Design the compound gear that takes a servo motor's speed down twice. It runs free on a fixed steel pin; heights are from the 1.8 mm boss that it rests on.
- Pin: 0.8 mm diameter.
- Input: an 8-tooth pinion, module 0.15, shift +0.7, 5.25 mm from the pin, from −0.35 to 1.15 mm. Ratio 7.75:1.
- Output, on the opposite side: a 46-tooth PA6 wheel, module 0.2, shift −0.55, 5.5 mm from the pin, from 0.95 to 1.75 mm. Ratio 46:9.
- All teeth have a 20° pressure angle.
- The next gear on the pin starts at 2.05 mm.
- The wheel turns in a 9.9 mm round well and passes a 1.3 mm shaft 5.5 mm from the pin.
- Load: 2.2 mN·m at stall; about 6,800 rpm running.
- Damp air up to 50 °C must not make it bind.
- 200,000 a year, as light and cheap as possible.

The ratios set 62 teeth on the wheel and 9 on the pinion. The wheel is 9.44 mm across and 0.6 mm thick, so it passes under the neighbouring wheel with room to float.

The pinion's root diameter is 1.44 mm. Around a 0.83 mm bore that leaves 0.305 mm of wall, too thin to fill well with glass fibres, so the gear is moulded in unfilled acetal. The load allows it: 2.2 mN·m / 0.9 mm = 2.4 N on the pinion.

Plain PA6 would fill the wall as well, but it swells in damp air and the gear would bind. At 80% humidity PA6 grows by about 1.5%, which would add 4.72 mm × 0.015 = 0.07 mm to the wheel's radius, and the wheel's tips clear the motor pinion's roots by only 5.25 − 4.72 − 0.485 = 0.045 mm. Acetal grows by about 0.2% in that air and by 0.3% more from 20 to 50 °C. That adds 4.72 mm × 0.005 = 0.024 mm, and the tips stay clear. At 0.06 g the gear is 0.01 g heavier than in PA6.

The 46-tooth wheel has to change too: in PA6 it also grows by 0.07 mm, into a clearance of 5.5 − 4.715 − 0.72 = 0.065 mm, and binds on this gear's pinion. Its designer is asked to mould it in unfilled acetal as well. The two gears then close their mesh by 5.5 mm × 0.005 = 0.028 mm, which takes 2 × 0.028 mm × tan 20° = 0.02 mm, all of the normal backlash. All teeth of this gear are therefore 0.03 mm thinner than the normal backlash requires. Acetal wears on acetal when dry, so the teeth run in PTFE grease.

The gear is 1.95 mm high. With 0.05 mm under it and 0.05 mm over it, only its hub can touch the next gear. Three gates lie in dimples 0.15 mm deep under the web, at 2.4 mm radius, where their stubs clear the boss.

The part in CadQuery (millimetres):

```python
"""First gear, in unfilled acetal. z = 0 is the wheel's underside, 0.05 mm above the boss; GEAR_1_Z and GEAR_3_Z count from the servo's base."""

from math import acos, cos, degrees, pi, radians, sin, tan
import cadquery as cq

STAGE_1 = (0.15, (8, 0.7, 1.64, 0.97, 0.06), (62, -0.7, 9.44, 8.75, 0.07))
STAGE_2 = (0.2, (9, 0.55, 2.33, 1.44, 0.09), (46, -0.55, 9.43, 8.54, 0.11))
PRESSURE_ANGLE, BACKLASH = 20, 0.02  # with the gears centred; their bearings' play adds to it
SWELL_BACKLASH = 0.03  # more, off the first gear's teeth: both of its meshes close as the acetal warms and takes up water
GEAR_1_Z = 14.6
GEAR_3_Z = 16.6
GEAR_1_FACE = 0.6
END_PLAY = 0.05
RUNNING_PLAY = 0.03
GATES, GATE_R, DIMPLE_D, DIMPLE_DEPTH = 3, 2.4, 1.0, 0.15  # pin gates tear off inside dimples in each web, clear of every running face
PIN_D = 0.8


def polar(r, angle):
    return r * cos(radians(angle)), r * sin(radians(angle))


def level(z):
    return cq.Workplane("XY", origin=(0, 0, z))


def involute_teeth(z, module, gear, gap_behind, thinning):
    """A spur gear's outline with rounded roots. A tooth points to +x; or a gap to -x, where the mate stands on that side."""
    count, shift, tip_d, root_d, round_h = gear
    alpha, step, first = radians(PRESSURE_ANGLE), 360 / count, gap_behind * (180 + 180 / count)
    base_r, tip_r, root_r = module * count / 2 * cos(alpha), tip_d / 2, root_d / 2
    foot_r = root_r + round_h
    start_r = max(base_r, foot_r)

    def half(r):
        roll = acos(min(base_r / r, 1))
        return degrees((pi / 2 + 2 * shift * tan(alpha) - (BACKLASH / 2 + thinning) / module) / count + tan(alpha) - alpha - tan(roll) + roll)

    radii = [start_r + (tip_r - start_r) * (k / 4) ** 1.5 for k in range(5)]
    outline = level(z).moveTo(*polar(foot_r, first - half(foot_r)))
    for a in (first + k * step for k in range(count)):
        if start_r > foot_r:
            outline = outline.lineTo(*polar(start_r, a - half(start_r)))
        outline = (
            outline.spline([polar(r, a - half(r)) for r in radii[1:]], includeCurrent=True)
            .threePointArc(polar(tip_r, a), polar(tip_r, a + half(tip_r)))
            .spline([polar(r, a + half(r)) for r in radii[-2::-1]], includeCurrent=True)
        )
        if start_r > foot_r:
            outline = outline.lineTo(*polar(foot_r, a + half(foot_r)))
        outline = outline.threePointArc(polar(root_r, a + step / 2), polar(foot_r, a + step - half(foot_r)))
    return outline.close()


def pinion_teeth(z, stage, gap_behind=False, thinning=0.0):
    module, pinion, _ = stage
    return involute_teeth(z, module, pinion, gap_behind, thinning)


def wheel_teeth(z, stage, gap_behind=True, thinning=0.0):
    module, _, wheel = stage
    return involute_teeth(z, module, wheel, gap_behind, thinning)


def dimples(z):
    """Where a gear's pin gates lie."""
    return level(z).polarArray(GATE_R, 0, 360, GATES).circle(DIMPLE_D / 2)


def compound_gear(wheel, face, pinion, height, axle_d):
    """A wheel with the next stage's pinion on top, running free on its axle."""
    return (
        wheel.extrude(face)
        .union(pinion.extrude(height - face))
        .faces(">Z")
        .workplane(origin=(0, 0, 0))
        .hole(axle_d + RUNNING_PLAY)  # the axle's end has the lead-in
        .cut(dimples(0).extrude(DIMPLE_DEPTH))
    )


wheel, pinion = wheel_teeth(0, STAGE_1, thinning=SWELL_BACKLASH), pinion_teeth(GEAR_1_FACE, STAGE_2, thinning=SWELL_BACKLASH)

result = compound_gear(wheel, GEAR_1_FACE, pinion, GEAR_3_Z - END_PLAY - GEAR_1_Z, PIN_D)
```
